- Closes a machine's rear and carries its sockets. Outer face at y 458.5; positions are (x from the centreline, z from the bench).
- Base plate: underside z 20, rear edge y 455.
- Side panels, inner faces at x ±173.5, lap the outside: M3 screws at x ±165, z 45, 225, 390. Lid, underside at z 433.5, likewise: x -100, 0, 100, z 425.
- Inside, M3 nuts on a shelf at x -100, 0, 100, z 61, and on an air duct at x 15 and 115, z 363; an M4 stay at (-85, 336).
- Mains inlet, body 27 x 47 mm, at (-120, 170), screws 40 mm apart. Data sockets, 63 x 21 mm, at (70, 170), screws 78 mm apart.
- Lid switch: M3 at x -61 and -39, z 416. M4 earth stud at (-98, 125).
- The duct, 154 mm wide, z 372 to 430, feeds three fans with 2,640 mm² of open area. The case needs 2,400 mm² more.
- Screws go in from outside. 200 a year.

Nearly everything on this panel is a hole, so I cut it by laser from 1.5 mm steel; moving a socket later costs nothing. It is then folded once and powder coated, with the seats of nuts and earth stud left bare.

The fold is a flange 240 mm wide that hooks under the base plate and holds the lower edge without screws from below. Where side panels, lid and sockets are fixed, self-clinching M3 nuts sit in the sheet, because nobody can hold a loose nut inside a closed machine.

The duct gets 21 slots of 38 x 4 mm, 3,120 mm² in all, so the fans aren't throttled. The case gets 25 slots of 40 x 3 mm, 2,950 mm². Both are too narrow for a finger. The sockets' cut-outs leave 0.25 mm or more round their bodies.

The part in build123d (millimetres):

```python
"""Rear panel."""

import math
from build123d import *

HALF, REAR = 175, 460
TOP_Z = 435
SHEET = 1.5
EDGE_BREAK = 0.3  # on the cut edges of the outer side; round holes stay as they are cut
VENT_D = 5
SIDE_SCREW_X, SIDE_SCREW_Z = 165, (45, 225, 390)
REAR_SCREW_X, LID_SCREW_Z, SHELF_SCREW_Z = (-100, 0, 100), 425, 61
REAR_STAY_AT = (-85, 336)
BASE_Z = 20
BEAM_Y = 295
LASER_AT = (65, BEAM_Y)
DUCT_Z = (372, 430)
DUCT_SCREWS = 100
INTAKE_SLOTS, INTAKE_SLOT, INTAKE_PITCH, INTAKE_Z = 21, (38, 4), 7, 397
INLET_AT = (-120, 170)
PORTS_AT = (70, 170)
INTERLOCK_AT = (-50, 416)
EARTH_STUD = (-98, 125)
INLET_HOLES = 40
PORTS_HOLES = 78
INTERLOCK_HOLES = 22
CLEAR = {2: 2.4, 3: 3.4, 4: 4.5, 5: 5.5}
CLINCH = {3: 4.2, 4: 5.4}  # holes for self-clinching nuts and standoffs
DOWN = (0, 0, -1)
FRONT = (0, -1, 0)
BACK = (0, 1, 0)
CUT = Mode.SUBTRACT
ON = (Align.CENTER, Align.CENTER, Align.MIN)


def about(middle, size):
    return middle - size / 2, middle + size / 2


def ring(r, count, start=0, at=(0, 0)):
    return [(at[0] + r * math.cos(a), at[1] + r * math.sin(a)) for a in (math.radians(start + 360 * k / count) for k in range(count))]


def across(at, pitch, y):
    """Two points on an upright panel, to either side of at = (x, z)."""
    return [(x, y, at[1]) for x in about(at[0], pitch)]


def outline(shape):
    """A sketch through corners (u, v) or (u, v, radius)."""
    with BuildSketch(mode=Mode.PRIVATE) as sketch:
        points = [c[:2] for c in shape]
        turning = sum(a[0] * b[1] - a[1] * b[0] for a, b in zip(points, points[1:] + points[:1]))
        Polygon(*(points if turning > 0 else points[::-1]), align=None)
        for u, v, radius in (c for c in shape if len(c) > 2):
            fillet(sketch.vertices().sort_by_distance((u, v, 0))[0], radius)
    return sketch.sketch


def corners(u, v):
    return [(u[0], v[0]), (u[1], v[0]), (u[1], v[1]), (u[0], v[1])]


def oblong(u, v, radius):
    return [(*corner, radius) for corner in corners(u, v)]


def prism(axis, span, shape, mode=Mode.ADD):
    """An outline or sketch in (y, z), (x, z) or (x, y), extruded along x, y or z."""
    plane = {"x": Plane.YZ.offset(min(span)), "y": Plane.XZ.offset(-max(span)), "z": Plane.XY.offset(min(span))}[axis]
    return extrude(plane * (outline(shape) if isinstance(shape, list) else shape), abs(span[1] - span[0]), dir=plane.z_dir, mode=mode)


def rod(d, length, points, way, mode=Mode.ADD):
    with Locations(*[Plane(p, z_dir=way) for p in points]):
        Cylinder(d / 2, length, align=ON, mode=mode)


def drill(d, depth, points, way):
    rod(d, depth, points, way, CUT)


def flange(a, b, out, up, height, t=SHEET):
    """A square bend of inner radius t and its leg. a to b: where the bend begins, on the sheet's outer face."""
    plane = Plane(a, x_dir=out, z_dir=Vector(out).cross(Vector(up)))
    with BuildSketch(mode=Mode.PRIVATE) as section:
        with BuildLine():
            RadiusArc((0, 0), (2 * t, 2 * t), -2 * t)
            Polyline((2 * t, 2 * t), (2 * t, height), (t, height), (t, 2 * t))
            RadiusArc((t, 2 * t), (0, t), t)
            Line((0, t), (0, 0))
        make_face()
    extrude(plane * section.sketch, (Vector(b) - Vector(a)).length, dir=(Vector(b) - Vector(a)).normalized())


def slots(points, length, width, angle=0):
    with BuildSketch(mode=Mode.PRIVATE) as sketch:
        with Locations(*points):
            SlotOverall(length, width, rotation=angle)
    return sketch.sketch


PANEL_Y = REAR - SHEET
SOCKET_HOLES = across(INLET_AT, INLET_HOLES, PANEL_Y) + across(PORTS_AT, PORTS_HOLES, PANEL_Y)
LID_HOLES, SIDE_HOLES = [(x, PANEL_Y, LID_SCREW_Z) for x in REAR_SCREW_X], [(x, PANEL_Y, z) for x in (-SIDE_SCREW_X, SIDE_SCREW_X) for z in SIDE_SCREW_Z]
SHELF_HOLES, DUCT_HOLES = [(x, PANEL_Y, SHELF_SCREW_Z) for x in REAR_SCREW_X], across((LASER_AT[0], DUCT_Z[0] - 9), DUCT_SCREWS, PANEL_Y)


def rear_panel_sheet():
    y, low, half = PANEL_Y, BASE_Z + SHEET, HALF - 3.5
    with BuildPart() as part:
        prism("y", (y - SHEET, y), oblong((-half, half), (low, TOP_Z - 3.5), 2))
        flange((-120, y, low), (120, y, low), DOWN, FRONT, 17)
        drill(CLEAR[4], SHEET, across(REAR_STAY_AT, 0, y)[:1], FRONT)
        prism("y", (y - SHEET, y), oblong(about(INLET_AT[0], 27.5), about(INLET_AT[1], 47.5), 1.5), CUT)  # IEC 60320 C14 with switch and fuse
        prism("y", (y - SHEET, y), oblong(about(PORTS_AT[0], 64), about(PORTS_AT[1], 22), 1.5), CUT)  # USB-A 2.0, USB-A 3.0 and RJ45 couplers
        prism("y", (y - SHEET, y), slots([(x, 310) for x in range(-120, 121, 10)], 40, 3, 90), CUT)  # air for the case
        prism("y", (y - SHEET, y), slots([(LASER_AT[0] + INTAKE_PITCH * (k - INTAKE_SLOTS // 2), INTAKE_Z) for k in range(INTAKE_SLOTS)], *INTAKE_SLOT, 90), CUT)  # air for the laser
        drill(CLINCH[3], SHEET, SOCKET_HOLES + LID_HOLES + SIDE_HOLES, FRONT)
        drill(CLEAR[3], SHEET, across(INTERLOCK_AT, INTERLOCK_HOLES, y) + SHELF_HOLES + DUCT_HOLES, FRONT)
        drill(4, SHEET, across(EARTH_STUD, 0, y)[:1], FRONT)
    return part.part


sheet = rear_panel_sheet()
outward = BACK

with BuildPart() as part:
    add(sheet)
    face = part.faces().sort_by(Axis((0, 0, 0), outward))[-1]
    bends = [f for f in part.faces().filter_by(GeomType.CYLINDER) if abs(f.radius - 2 * SHEET) < 0.01]
    folds = {e for f in bends for e in f.edges().filter_by(GeomType.LINE)}
    rim = [(f, e) for f in part.faces() if f == face or folds.intersection(f.edges()) for e in f.outer_wire().edges() if e not in folds]
    if openings := [e for wire in face.inner_wires() for e in wire.edges() if not e.is_closed or 2 * e.radius > VENT_D - 0.1]:
        chamfer(openings, EDGE_BREAK)
    diamond = outline(ring(EDGE_BREAK, 4)).face()
    add([Solid.sweep(Plane(e @ 0, x_dir=f.normal_at(e @ 0), z_dir=e % 0) * diamond, e) for f, e in rim], mode=CUT)

result = part.part
```
